Below a toy core's propeller, one piece must carry the lower end of a light strip, keep the propeller on, and pass landings upward. Datum: the core's axis; depths run down from its reference plane.

- Core's tab: slot 4.8 x 1.4 mm, centred 36.8 mm from the axis, opening downward at depth 8.8 and 6.5 mm deep. In its outer wall, behind the strip, is a window 1.8 mm wide; its lower edge is a ledge 4.3 mm above the mouth.
- Propeller: blades of 32.7 mm radius, down to depth 9.0; hub 5.7 mm across, down to depth 10.1, with a 3.9 mm hole.
- Propeller gear: turning end face at depth 10.5; leave 0.55 mm.
- Axle: 1.5 mm.
- Cage stem: 4.1 mm across, face at depth 36.8, pushing up with 90 N in a fall.
- Strip: 3.3 mm wide, adhesive back, coming down 38.4 mm from the axis and facing outward.
- Cage pole: keep above depth 40.

Everything but cage, gear and propeller spins together at 3,200 rpm. It must be removable for repair. 500,000 a year.

Two jobs want different things: a stiff post on the axle and a springy arm out to the tab. PA6 does both in one moulding, parted in the plane of the arm.

The arm is a bow, 3.7 mm wide and 0.75 mm thick, that passes outside the propeller and curves in beneath it. The strip sticks to its outer face. The bow bends under a landing, so the sleeve closes the 0.55 mm gap and pushes on the gear.

The sleeve is 3.7 mm across and guided by the axle. At its thinnest it has about 7.9 mm², so 90 N gives 11 MPa. Its 5 mm flange is wider than the propeller's hole and keeps the propeller on. Two side cores form the bore from both ends. A collar at the foot surrounds the cage stem with about 0.4 mm of clearance.

A tapered tongue, 6 mm long, enters the tab, and its 0.45 mm barb catches the ledge. With the strip lifted off the tab, a pin through the window pushes the barb back and frees it.

The model, in CadQuery:

```python
"""Strip carrier. A bow behind the lower half of the strip. It passes outside the propeller to a collar and sleeve on the axle."""

from math import cos, radians, sin, tan
import cadquery as cq

DRAFT = 1
SLOPE = tan(radians(DRAFT))
WALL = 0.75
LEAD_IN = 0.3
COLLAR_Z = 4.3
PROPELLER_Z = 39.3
ROTOR_Z = 43
BOARD_Z = 83
AXLE_D = 1.5
AXLE_SLIP_D = AXLE_D + 0.1
GEAR_FLOAT = 0.55
GEAR_LAND = 0.4
LOWER_STEM_D = 4.2
TAB_THICK = 4.4
TAB_LONG = 8.8
TONGUE_WIDE = 4.6
TONGUE_THICK = 1.2
TONGUE_TIP = 0.65
TONGUE_LONG = 6
TONGUE_Y = -36.8
BARB_WIDE, BARB_HIGH, LEDGE_Z, CATCH_PLAY = 1.4, 0.45, 4.3, 0.2
SPINNER_HIGH = 6.4
STRIP_TAIL_R = 9.5
STRIP_TAIL = 3.9
UPPER_BENDS = [(3, 40), (71, 34), (12, 16)]
LOWER_BENDS = [(3, 48), (195, 12)]
BOW_WIDE, BOW_THICK, COLLAR_D, COLLAR_HIGH = 3.7, 0.75, 6.8, 3
COLLAR_RECESS, SLEEVE_D, SLEEVE_FLANGE_D = 1.9, 3.7, 5
BOARD_THICK = 0.8
FPC_SLOT_Z = 0.35
BOARD_TOP = BOARD_Z + BOARD_THICK
STRIP_Z = BOARD_TOP + FPC_SLOT_Z
GEAR_BOTTOM = PROPELLER_Z - SPINNER_HIGH - GEAR_LAND


def drafted(d, z0, z1, slope=SLOPE):
    """A round post or core pin, d across at z0, that narrows by the draft toward z1."""
    return turned((0, z0), (d / 2, z0), (d / 2 - abs(z1 - z0) * slope, z1), (0, z1))


def bore(d, z0, z1, land=2.7):
    """A bore from its mouth at z0 to z1, with a lead-in. The last stretch is straight, the rest has draft."""
    way, deep = (1 if z1 > z0 else -1), abs(z1 - z0)
    r = d / 2 + max(deep - land - LEAD_IN, 0) * SLOPE
    knee = [(d / 2, z1 - way * land)] if 0 < land < deep - LEAD_IN - 0.1 else []
    return turned((0, z0), (r + 0.6 * LEAD_IN, z0), (r, z0 + way * LEAD_IN), *knee, (d / 2, z1), (0, z1))


def turned(*corners):
    """A body of revolution about z. A corner is (r, z)."""
    return cq.Workplane("XZ").polyline(corners).close().revolve(360, (0, 0, 0), (0, 1, 0))


def bend(y, z, heading, radius, turn):
    """The point and heading at the end of a left-hand bend in the strip's line."""
    a, b = radians(heading), radians(heading + turn)
    return y + radius * (sin(b) - sin(a)), z + radius * (cos(a) - cos(b)), heading + turn


collar, top, catch = COLLAR_Z - ROTOR_Z, GEAR_BOTTOM - GEAR_FLOAT - ROTOR_Z, LEDGE_Z + CATCH_PLAY
thrust, shoulder = collar + COLLAR_RECESS, collar + COLLAR_HIGH

# The back of the light strip, from its tail in the board's socket to the collar: (y, z, heading),
# with the core's reference plane at z = 0 and z upward, so depths are negative
end = (-STRIP_TAIL_R - STRIP_TAIL, STRIP_Z - ROTOR_Z, 180)
for radius, turn in UPPER_BENDS:
    end = bend(*end, radius, turn)
back = end[0]
end = (back, -TAB_LONG - 1, end[2])
path = cq.Workplane("YZ").moveTo(*end[:2])
for radius, turn in LOWER_BENDS:
    middle, end = bend(*end, radius, turn / 2), bend(*end, radius, turn)
    path = path.threePointArc(middle[:2], end[:2])
# Straight on into the collar
path = path.polarLine(-end[0] - COLLAR_D / 4, end[2])

bow = (
    cq.Workplane(cq.Plane((0, back, -TAB_LONG - 1), (-1, 0, 0), (0, 0, -1)))
    .center(0, BOW_THICK / 2)
    .rect(BOW_WIDE, BOW_THICK)
    .sweep(path)
)

# Shoulder, and the tongue that snaps into the core's tab
ledge = cq.Workplane("XY", origin=(0, back, -TAB_LONG - 1)).box(
    TONGUE_WIDE, TAB_THICK - 1.5, 1, centered=(True, False, False)
)
tongue = (
    cq.Workplane("YZ", origin=(0, TONGUE_Y - TONGUE_THICK / 2, -TAB_LONG))
    .polyline([(0, 0), (TONGUE_THICK, 0), (TONGUE_THICK, 1), (TONGUE_TIP, TONGUE_LONG), (0, TONGUE_LONG)])
    .close()
    .extrude(TONGUE_WIDE / 2, both=True)
    .faces(">Z")
    .edges("|Y")
    .chamfer(LEAD_IN)
)
barb = (
    cq.Workplane("YZ", origin=(0, TONGUE_Y - TONGUE_THICK / 2, catch - TAB_LONG))
    .polyline([(0, 0), (0, TONGUE_LONG - catch), (-BARB_HIGH, 0.4), (-BARB_HIGH, 0)])
    .close()
    .extrude(BARB_WIDE / 2, both=True)
)

# Collar over the cage's stem, and the sleeve that the core stands on. Its flange keeps the propeller on
sleeve = (
    turned((0, collar), (COLLAR_D / 2, collar), (COLLAR_D / 2, shoulder), (SLEEVE_D / 2, shoulder + 0.5), (SLEEVE_D / 2, top - 1.5),
           (SLEEVE_FLANGE_D / 2, top - WALL), (SLEEVE_FLANGE_D / 2, top), (0, top))
    .edges(cq.selectors.NearestToPointSelector((0, 0, shoulder)))
    .fillet(0.5)
)

carrier = bow.union(ledge).union(tongue).union(barb).union(sleeve)
carrier = carrier.cut(drafted(LOWER_STEM_D + 0.8, collar, thrust))
for mouth in (thrust, top):
    carrier = carrier.cut(bore(AXLE_SLIP_D, mouth, (thrust + top) / 2))

result = carrier
```
